This piece carries the body of a pipetting channel on a bar and lets the body be set once, then clamped. Datum: y = 0 on the pipette axis, z = 0 at the body's lower edge, x = 0 mid-width.

- Channels stand at 18 mm pitch.
- Bar: top face at z -8. Four M4 screws rise 6.5 mm from it at x 0, y 50, 58.5, 67 and 75.5; 3 mm dowels rise 4 mm at (x, y) (-5.5, 47.5) and (5.5, 79).
- Body: a tongue from x -8.75 to -4.25, from z 3.5 upward and back to y 77, with M2.5 threads at (y, z) (61, 85.5), (73.5, 7.5) and (50.5, 11), and a 2 mm pin at (60, 11). Elsewhere its rear edge is at y 45 up to z 17, then y 55; above z 92 it reaches back to y 124.
- A 4 mm clamp plate, y 46.5 to 67 and z 2.3 to 15.3, lies on x 4.75 and moves with the body.
- Setting: at least 0.8 mm along y and 0.8° about x. Two 2 mm holes through the mount, at (y, z) (60.5, 81) and (61, 76.5), take the setting pin.
- Instrument's gantry: two 8 mm holes in the mount's rear wall, at x 0 and z 19.5 and 63.
- Load: 35 N upward on the pipette axis.
- 300 a year.

The mount must be flat where it clamps and fit the 18 mm pitch, so I mill it from 6061 and anodise it.

The left side is cut back to x -4.25, so the tongue laps inside the width. Each M2.5 screw passes a slot 3.3 mm wide and 4.5 mm long. That gives 1 mm each way along y and 0.4 mm in height, of which 1° of tilt takes up to 0.7 mm and 0.3 mm. Two screw heads sink into the right face, and the clamp plate has a pocket with room to move.

The front edge stands 1.5 mm behind the body and the top 2.5 mm below it. At y 124 a tilt of 1° takes 1.2 mm of that.

Underneath are four M4 threads 7.6 mm deep and two dowel sockets. A window of 33 x 60 mm saves 33 x 60 x 17.5 mm³ of metal, 94 g. An L-shaped slit 1.5 mm wide runs in front of the window and out at the rear, and two 8 mm holes pierce the rear wall.

The model, in CadQuery:

```python
"""Mount."""

import math
import cadquery as cq

M4_PITCH = 0.7  # ISO 261 coarse


def rectangle(y0, y1, z0, z1, radius, start, end):
    """A block with rounded corners, from one level of x to another."""
    return (
        cq.Workplane("YZ", origin=(start, 0, 0))
        .center((y0 + y1) / 2, (z0 + z1) / 2)
        .rect(y1 - y0, z1 - z0)
        .extrude(end - start)
        .edges("|X")
        .fillet(radius)
    )


def slot(one, other, width, start, end):
    """A slot with round ends between two centres (y, z)."""
    dy, dz = other[0] - one[0], other[1] - one[1]
    return (
        cq.Workplane("YZ", origin=(start, 0, 0))
        .center((one[0] + other[0]) / 2, (one[1] + other[1]) / 2)
        .slot2D(math.hypot(dy, dz) + width, width, math.degrees(math.atan2(dz, dy)))
        .extrude(end - start)
    )


def drilled(d, depth, sink, core, core_depth):
    """A countersunk hole up from the origin, with the core drill and its point."""
    section = [
        (0, 0),
        (sink / 2, 0),
        (d / 2, (sink - d) / 2),
        (d / 2, depth),
        (core / 2, depth),
        (core / 2, core_depth),
        (0, core_depth + 0.3 * core),
    ]
    return cq.Workplane("XZ").polyline(section).close().revolve(360, (0, 0, 0), (0, 1, 0))


CHANNEL_BOLTS = [50 + 8.5 * k for k in range(4)]  # M4, behind the pipette axis
MOUNT_DOWELS = ((-5.5, 47.5), (5.5, 79))
HALF = 8.75  # channels stand at 18 pitch
LAP = -4.25
WAIST_REAR = 124
FOOT_REAR = 45
SHIN_REAR = 55
SHIN_H = 17
MOUNT_SCREWS, PLATE_SCREW, PLATE_PIN = ((61, 85.5), (73.5, 7.5)), (50.5, 11), (60, 11)
MOUNT_OFFSET = 1
MOUNT_BOTTOM, MOUNT_TOP, PLATE_X = -8, 89.5, 4.75
SLIT_Y, SLIT_Z, SLIT_W = 79.75, (12, 75.5), 1.5
WINDOW_Y, WINDOW_Z, WINDOW_HOLES = (85, 118), (10, 70), (19.5, 63)
SETTING_HOLES = [(60.5, 81), (61, 76.5)]  # take the setting pin

front = SHIN_REAR + 1.5
corners = [  # (y, z, radius)
    (42.5, MOUNT_BOTTOM, 0),
    (82, MOUNT_BOTTOM, 0),
    (88, -5.5, 0),
    (WAIST_REAR, -5.5, 2),
    (WAIST_REAR, MOUNT_TOP, 2),
    (front, MOUNT_TOP, 3),
    (front, SHIN_H - 1.5, 4),
    (FOOT_REAR + 1.5, SHIN_H - 1.5, 3),
    (FOOT_REAR + 1.5, -1.7, 2.1),
    (42.5, -1.7, 1),
]
mount = cq.Workplane("YZ").polyline([(y, z) for y, z, _ in corners]).close().extrude(HALF, both=True)
for y, z, radius in corners:
    if radius:
        mount = mount.edges("|X").edges(cq.selectors.NearestToPointSelector((0, y, z))).fillet(radius)

mount = (
    mount.cut(rectangle(*WINDOW_Y, *WINDOW_Z, 3.1, -HALF, HALF))
    # the slit is as wide as the smallest long cutter
    .cut(slot((SLIT_Y, SLIT_Z[0]), (SLIT_Y, SLIT_Z[1]), SLIT_W, -HALF, HALF))
    .cut(slot((SLIT_Y, SLIT_Z[1]), (WAIST_REAR + 2, SLIT_Z[1]), SLIT_W, -HALF, HALF))
    .cut(rectangle(30, SLIT_Y + SLIT_W / 2, 1.8, 100, 3.1, -HALF, LAP))  # lap for the frame
    .cut(rectangle(30, 68.4, 1.5, 16.4, 2.1, PLATE_X, HALF))
    .cut(slot(PLATE_PIN, (PLATE_PIN[0], 18), 4, PLATE_X, HALF))
)
for y, z in (*MOUNT_SCREWS, PLATE_SCREW, PLATE_PIN):
    mount = mount.cut(slot((y - MOUNT_OFFSET + 0.4, z), (y + MOUNT_OFFSET - 0.4, z), 3.3, LAP, HALF))
for y, z in MOUNT_SCREWS:
    mount = mount.cut(slot((y - 0.7, z), (y + 0.7, z), 5.4, HALF - 2.7, HALF))

tapped = drilled(4, 7.6, 4.6, 4 - M4_PITCH, 7.6 + 1.75 * M4_PITCH)
for y in CHANNEL_BOLTS:
    mount = mount.cut(tapped.translate((0, y, MOUNT_BOTTOM)))

dowel_socket = drilled(3.02, 4.5, 3.8, 2.8, 4.5 + 0.6)  # reamed to slip over a dowel of diameter 3
for x, y in MOUNT_DOWELS:
    mount = mount.cut(dowel_socket.translate((x, y, MOUNT_BOTTOM)))

# for an instrument's gantry
gantry_holes = (
    cq.Workplane("XZ", origin=(0, WAIST_REAR, 0))
    .pushPoints([(0, z) for z in WINDOW_HOLES])
    .circle(8 / 2)
    .extrude(WAIST_REAR - WINDOW_Y[1] + 2)
)
setting_holes = (
    cq.Workplane("YZ", origin=(LAP, 0, 0))
    .pushPoints(SETTING_HOLES)
    .circle(2 / 2)
    .extrude(HALF - LAP)
)

result = mount.cut(gantry_holes).cut(setting_holes)
```
